- Holds the light source and reader board of an optical encoder true to a motor's shaft.
- Datum: its foot on the motor's rear face, z = 0, rearward positive.
- Motor: centring boss 33.98 h6, 7 mm long. M2 threads on 22.2 mm radius at 90, 215 and 325°.
- Shaft through the middle: 11 mm up to z = 10. A 12 mm hub starts at z = 11.
- Glass disc: 33 mm, front face at z = 14.8, read at 14.5 mm radius on the +x side.
- LED: 4.7 mm across, 4.5 mm high, shining rearward, with two wires to the board.
- Board: 47 mm, underside at z = 18. M2 screws on 20.5 mm radius at 30, 150 and 270°; 2 mm dowels on the same radius at 180 and 300°.
- The cover leaves a 50 mm circle at the foot.
- No outside load; machine vibration. 20,000 a year.

Posts, a deck and a cradle on one small part suit a die casting, in A380. Foot and 34 H7 bore are turned in one chucking, then the post tops are faced to one level.

The bore centres the base on the motor's boss. The deck starts at 7.5 mm, 0.5 mm behind the boss, and is 2 mm thick. The LED stands on it in a cast cradle and ends at 14 mm, 0.8 mm short of the disc. A 14 mm hole passes the shaft.

Five posts rise to 18 mm. Three are tapped for the board's screws and two are reamed for dowels, so the dowels place the reader and the screws only hold it. A wall with a 35.6 mm room surrounds the disc, about 1.2 mm clear of it, and has a notch for the LED's wires. The foot is 49 mm across and takes the uneven screw pattern, so it fits one way only.

The part in build123d (millimetres):

```python
"""Encoder base."""

from functools import cache
from math import cos, radians, sin, tan
from build123d import *

SQUARE = 60
HALF = SQUARE / 2
M2_CLEAR = 2.4
EDGE = 0.3  # lead-in chamfer
STOCK = 0.5  # on the machined faces of castings
CAST_R = 0.7
BASE_FOOT_D, BASE_FOOT_T, BASE_BORE, BASE_WALL_D = 49, 3, 34, 39.6
DECK_FROM, DECK_T, DECK_HOLE, BASE_WALL_H, BASE_ROOM_D = 7.5, 2, 14, 16.5, 35.6
POST_R, POST_D, POST_H, POST_ANGLES, POST_THREAD = 20.5, 4.8, 18, (30, 150, 270), 5
DOWEL_D = 2
DOWEL_L = 6
DOWEL_ANGLES = (180, 300)
BASE_SCREW_R, BASE_SCREW_ANGLES = 22.2, (90, 215, 325)  # uneven, so the base fits one way only
TRACK_R = 14.5  # the light's path through the disc, on the +x side
EMITTER_D = 4.7
BOARD_T = 1.6


def polar(r, angle):
    return r * cos(radians(angle)), r * sin(radians(angle))


BASE_PLACES = [polar(BASE_SCREW_R, a) for a in BASE_SCREW_ANGLES]
POST_PLACES = [polar(POST_R, a) for a in POST_ANGLES]
DOWEL_PLACES = [polar(POST_R, a) for a in DOWEL_ANGLES]
BASE = (Align.CENTER, Align.CENTER, Align.MIN)
PITCH = {2: 0.4, 3: 0.5, 5: 0.8}


def slope(length, angle):
    return length * tan(radians(angle))


def drill_depth(d, thread):
    """A blind tapped hole is drilled three pitches deeper than its thread."""
    return thread + 3 * PITCH[d]


def half_section(points, *rounds):
    """A half section (r, z) to revolve about z; the corners whose numbers follow get a cast fillet."""
    with BuildSketch(Plane.XZ) as s:
        Polygon(*points, align=None)
        for k in rounds:
            fillet(s.vertices().sort_by_distance(points[k])[0], CAST_R)
    return s.sketch


def tapped_hole(d, thread):
    """A blind tapped hole below z = 0: the thread, the tap drill beyond it, and the drill's point."""
    core, deep = (d - PITCH[d]) / 2, drill_depth(d, thread)
    with BuildPart() as p:
        revolve(half_section([(0, 0), (d / 2, 0), (d / 2, -thread), (core, -thread), (core, -deep), (0, -deep - slope(core, 20))]), Axis.Z)
    return p.part


def drafted(sketch, z0, z1, angle, end_r=0):
    """The sketch at z0, drawn out to z1, narrowing by the draft angle and rounded there by end_r."""
    foot = Plane((0, 0, z0), z_dir=(0, 0, z1 - z0))
    bodies = []
    for face in sketch.faces():
        with BuildPart() as p:
            extrude(face.moved(Pos(0, 0, z0)), abs(z1 - z0), dir=foot.z_dir)
            draft([f for f in p.faces() if abs(f.normal_at().Z) < 0.01], foot, angle)
            if end_r:
                fillet(p.faces().sort_by(Axis(foot.origin, foot.z_dir))[-1].edges(), end_r)
        bodies.append(p.part)
    return bodies


def rounded(long, wide, r, *places):
    with BuildSketch() as s:
        with Locations(*(places or [(0, 0)])):
            RectangleRounded(long, wide, r)
    return s.sketch


@cache
def base_casting():
    """The encoder base as it leaves the die; z = 0 is its foot."""
    deck, wall = DECK_FROM + DECK_T, BASE_WALL_D / 2
    with BuildPart() as p:
        with BuildSketch(Plane.XZ) as cup:
            Polygon((BASE_BORE / 2 - 0.3, -STOCK), (BASE_FOOT_D / 2, -STOCK), (BASE_FOOT_D / 2 - 0.2, BASE_FOOT_T), (wall + 0.4, BASE_FOOT_T), (wall, BASE_WALL_H), (BASE_ROOM_D / 2, BASE_WALL_H),
                    (BASE_ROOM_D / 2 - 0.45, deck), (DECK_HOLE / 2, deck), (DECK_HOLE / 2 + 0.25, DECK_FROM - STOCK), (BASE_BORE / 2 - 0.8, DECK_FROM - STOCK), align=None)
            fillet([v for v in cup.vertices() if v.X > DECK_HOLE and DECK_FROM - 1 < v.Y < deck + 1], 0.8)
        revolve(axis=Axis.Z)
        with Locations(*[(x, y, BASE_FOOT_T) for x, y in POST_PLACES + DOWEL_PLACES]):
            Cone(POST_D / 2 + 0.4, POST_D / 2, POST_H + STOCK - BASE_FOOT_T, align=BASE)
        with Locations((TRACK_R, 0, deck)):  # the emitter's cradle
            Cone(4.3, 4.1, 2, align=BASE)
            Cone(EMITTER_D / 2 + 0.03, EMITTER_D / 2 + 0.5, BASE_WALL_H - deck, align=BASE, mode=Mode.SUBTRACT)
        add(drafted(rounded(8, 4.2, 0.8, (wall - 1, 0)), BASE_WALL_H, deck, 4), mode=Mode.SUBTRACT)  # and the way out for its lead
    return p.part


DOWEL_SUNK, DOWEL_DRILL = DOWEL_L - BOARD_T, DOWEL_D - 0.2
BASE_SEAT = [(BASE_BORE / 2 + EDGE, 0), (BASE_BORE / 2, EDGE), (BASE_BORE / 2, DECK_FROM)]

with BuildPart() as p:
    with BuildSketch(Plane.XZ):
        Polygon((HALF, 0), *BASE_SEAT, (1, DECK_FROM), (1, POST_H), (HALF, POST_H), align=None)
    revolve(axis=Axis.Z)
    add(base_casting(), mode=Mode.INTERSECT)
    with Locations(*[(x, y, BASE_FOOT_T) for x, y in BASE_PLACES]):
        Hole(M2_CLEAR / 2, BASE_FOOT_T)
    with Locations(*[(x, y, POST_H) for x, y in POST_PLACES]):
        add(tapped_hole(2, POST_THREAD), mode=Mode.SUBTRACT)
    with Locations(*[(x, y, POST_H) for x, y in DOWEL_PLACES]):
        CounterSinkHole(DOWEL_D / 2, DOWEL_D / 2 + EDGE, DOWEL_SUNK, 90)
        Hole(DOWEL_DRILL / 2, DOWEL_SUNK + 1)

result = p.part
```
